This base joins an encoder's spindle and circuit board into a unit that bolts to a motor. Depths run rearward from the floor of the motor's recess.

- Recess: 68 mm diameter, 3 mm deep. Three M3 threads on a radius of 30 mm at 60, 180 and 300 degrees; a 3 mm dowel at 0 degrees.
- A coupling of 20 mm diameter turns in front, down to 7 mm.
- Two bearings of 16 mm outside lie between 7.5 and 21.5 mm. The rear one is fixed; the front one slides under 20 N of preload. A 10.4 mm neck turns behind them, and an 18 mm collar between 24.5 and 26.5 mm.
- A 26 mm glass disc turns between 26.5 and 27.5 mm.
- Board: 53 mm across, its near face at 30 mm. Its holes lie on a radius of 22.5 mm: M2.5 screws at 0, 120 and 240 degrees, 2.5 mm dowels at 60 and 180. Its reader allows the disc's gap to vary by 0.25 mm.
- 12,000 a year.

The reader needs a true axis and a steady gap, so one stiff piece carries both bearings and board. It is die-cast in A380: a 3 mm flange, a drum round the disc, and a boss for the bearings inside it.

Front face, rim and bearing seat are turned in one chucking. That sets the spindle square and central to the motor. The rim is 67.96 mm, an easy fit in the recess. The seat is 16.02 mm, so the front ring can slide. The rear ring is bonded against a lip at 21.5 mm, whose 14 mm hole clears the neck.

The drum's end is faced at 30 mm to seat the board, which places the reader. Five bosses inside its wall, which taper from 7.2 mm at the flange to 5.7 mm at the board, hold the board's threads and dowels, well clear of the disc. Three 3.4 mm holes and one of 3.1 mm for the dowel pass through the flange, so the base goes on one way only.

The part in FreeCAD (millimetres):

```python
"""Encoder base. z = 0 is the motor's mounting face and the rear lies toward -z; the recess's floor, from which depths are given, is at z = -146.5."""

import math
import FreeCAD as App
import Part
from FreeCAD import Vector

ENCODER_SEAT = -149.5
STOCK = 0.5  # on faces that are machined
LEAD = 0.3  # lead-in chamfer
PITCH = {2.5: 0.45, 3: 0.5, 4: 0.7, 5: 0.8, 6: 1, 8: 1.25}
TAP_DRILL = {2.5: 2.05, 3: 2.5, 4: 3.3, 5: 4.2, 6: 5, 8: 6.8}
CLEAR = {2.5: 2.9, 3: 3.4, 4: 4.5, 5: 5.5, 6: 6.6, 8: 9}
DRILL_POINT = 140
SPINDLE_BEARING = (8, 16, 5)  # 688
SPINDLE_SHOULDER = -154
BEARING_GAP = 4
SPINDLE_BEARINGS = [SPINDLE_SHOULDER - SPINDLE_BEARING[2], SPINDLE_SHOULDER - 2 * SPINDLE_BEARING[2] - BEARING_GAP]
SPINDLE_BEARINGS_REAR = SPINDLE_BEARINGS[1]
GLASS = 1
GLASS_FRONT = -173
READER_HEIGHT = 0.9
READER_GAP = 1.6
BASE_R = 34
BASE_FRONT = -146.5
BASE_SCREW_R = 30
BOARD_R = 26.5
BOARD_SCREW_R = 22.5
BOARD_FRONT = GLASS_FRONT - GLASS - READER_GAP - READER_HEIGHT
BASE_PIN, BOARD_PIN = (3, 8, 4.5), (2.5, 6, 4)  # dowels: diameter, length, depth pressed in
DOWEL_PRESS = 0.02


def polar(r, angle):
    return r * math.cos(math.radians(angle)), r * math.sin(math.radians(angle))


def slope(length, draft):
    return abs(length) * math.tan(math.radians(draft))


BASE_SCREWS = [polar(BASE_SCREW_R, 60 + 120 * k) for k in range(3)]
BOARD_SCREWS = [polar(BOARD_SCREW_R, 120 * k) for k in range(3)]
BASE_PIN_AT = polar(BASE_SCREW_R, 0)  # lets the encoder go on one way only
BOARD_PINS = [polar(BOARD_SCREW_R, 60 + 120 * k) for k in range(2)]
BACK = App.Rotation(Vector(1, 0, 0), 180)  # for what faces the rear


def half_section(*corners):
    """To revolve about z, from (radius, z) corners; a corner's third number is its radius."""
    points = [Vector(c[0], 0, c[1]) for c in corners]
    spans = []
    for i, corner in enumerate(corners):
        p = points[i]
        if len(corner) == 3:
            radius = corner[2]
            a = (points[i - 1] - p).normalize()
            b = (points[(i + 1) % len(points)] - p).normalize()
            half = a.getAngle(b) / 2
            reach = radius / math.tan(half)
            middle = p + (a + b).normalize() * (radius / math.sin(half) - radius)
            spans.append([p + a * reach, middle, p + b * reach])
        else:
            spans.append([p])
    edges = []
    for i, span in enumerate(spans):
        edges.append(Part.LineSegment(spans[i - 1][-1], span[0]).toShape())
        if len(span) == 3:
            edges.append(Part.Arc(*span).toShape())
    return Part.Face(Part.Wire(edges))


def turned(*corners):
    return half_section(*corners).revolve(Vector(0, 0, 0), Vector(0, 0, 1), 360)


def pin(d, start, end, draft):
    """A round boss or cored hole of diameter d at z = start."""
    return turned((0, start), (d / 2, start), (d / 2 - slope(end - start, draft), end), (0, end))


def drill_depth(size, depth):
    return depth + 1.6 * PITCH[size]


def drilled(d, depth):
    """A blind hole from z = 0 down."""
    return turned((0, 1), (d / 2, 1), (d / 2, -depth), (0, -depth - slope(d / 2, 90 - DRILL_POINT / 2)))


def tapped(size, depth):
    """A blind tapped hole from z = 0 down."""
    return drilled(TAP_DRILL[size], drill_depth(size, depth)).fuse(pin(size, 1, -depth, 0)).removeSplitter()


def reamed(d, depth):
    """A blind hole from z = 0 down, for a dowel that goes in so deep."""
    return drilled(d - 0.2, depth + 1.2).fuse(pin(d - DOWEL_PRESS, 1, -depth - 0.5, 0)).removeSplitter()


def turned_away(contour, beyond):
    """All that lies between a turned contour and z = beyond."""
    return turned((contour[0][0], beyond), *contour, (contour[-1][0], beyond))


BASE_SEAT_R = SPINDLE_BEARING[1] / 2 + 0.01  # the rear outer ring is bonded against the lip; the front one slides under the preload
BASE_RIM = [(BASE_R - 0.02 - LEAD, BASE_FRONT), (BASE_R - 0.02, BASE_FRONT - LEAD), (BASE_R - 0.02, ENCODER_SEAT - 1)]
BASE_SEAT = [(BASE_SEAT_R + LEAD, SPINDLE_SHOULDER), (BASE_SEAT_R, SPINDLE_SHOULDER - LEAD), (BASE_SEAT_R, SPINDLE_BEARINGS_REAR), (6.5, SPINDLE_BEARINGS_REAR)]
BASE_PARTING = BASE_FRONT + STOCK
BASE_BOSS_END = SPINDLE_BEARINGS_REAR - 2
BOARD_TAP, PIN_PLAY = 6, 0.1


def cast_encoder_base():
    """A flange, a drum that carries the board, and a boss for the spindle's bearings."""
    end = BOARD_FRONT - STOCK
    body = turned((11.9, BASE_PARTING), (BASE_R + 0.5, BASE_PARTING), (BASE_R + 0.35, ENCODER_SEAT), (BOARD_R + 0.5, ENCODER_SEAT), (BOARD_R, end), (BOARD_R - 2, end),
                  (BOARD_R - 2.8, ENCODER_SEAT, 1), (14.6, ENCODER_SEAT, 1), (14.3, SPINDLE_SHOULDER - 2.5, 2), (11.4, SPINDLE_SHOULDER - 2.5, 1), (11, BASE_BOSS_END, 1), (7.1, BASE_BOSS_END),
                  (7, SPINDLE_BEARINGS_REAR + STOCK), (BASE_SEAT_R - 0.8, SPINDLE_BEARINGS_REAR + STOCK), (BASE_SEAT_R - 0.3, SPINDLE_SHOULDER), (11.5, SPINDLE_SHOULDER, 0.8))
    boss = pin(7.2, ENCODER_SEAT + 1, end, 1.5)
    return body.multiFuse([boss.translated(Vector(x, y, 0)) for x, y in BOARD_SCREWS + BOARD_PINS]).removeSplitter()


base = cast_encoder_base()
base = base.cut(turned((0, BASE_FRONT), *BASE_RIM, (40, BASE_RIM[-1][1]), (40, -140), (0, -140)))
base = base.cut(turned_away(BASE_SEAT, -140))
base = base.cut(Part.makeCylinder(BASE_R, 1, Vector(0, 0, BOARD_FRONT - 1)))
for x, y in BASE_SCREWS:
    base = base.cut(Part.makeCylinder(CLEAR[3] / 2, 160, Vector(x, y, -160)))
base = base.cut(Part.makeCylinder((BASE_PIN[0] + PIN_PLAY) / 2, 160, Vector(*BASE_PIN_AT, -160)))
for x, y in BOARD_SCREWS:
    base = base.cut(tapped(2.5, BOARD_TAP).transformed(App.Placement(Vector(x, y, BOARD_FRONT), BACK).toMatrix()))
for x, y in BOARD_PINS:
    base = base.cut(reamed(BOARD_PIN[0], BOARD_PIN[2]).transformed(App.Placement(Vector(x, y, BOARD_FRONT), BACK).toMatrix()))

result = base.removeSplitter()
Part.show(result)
```
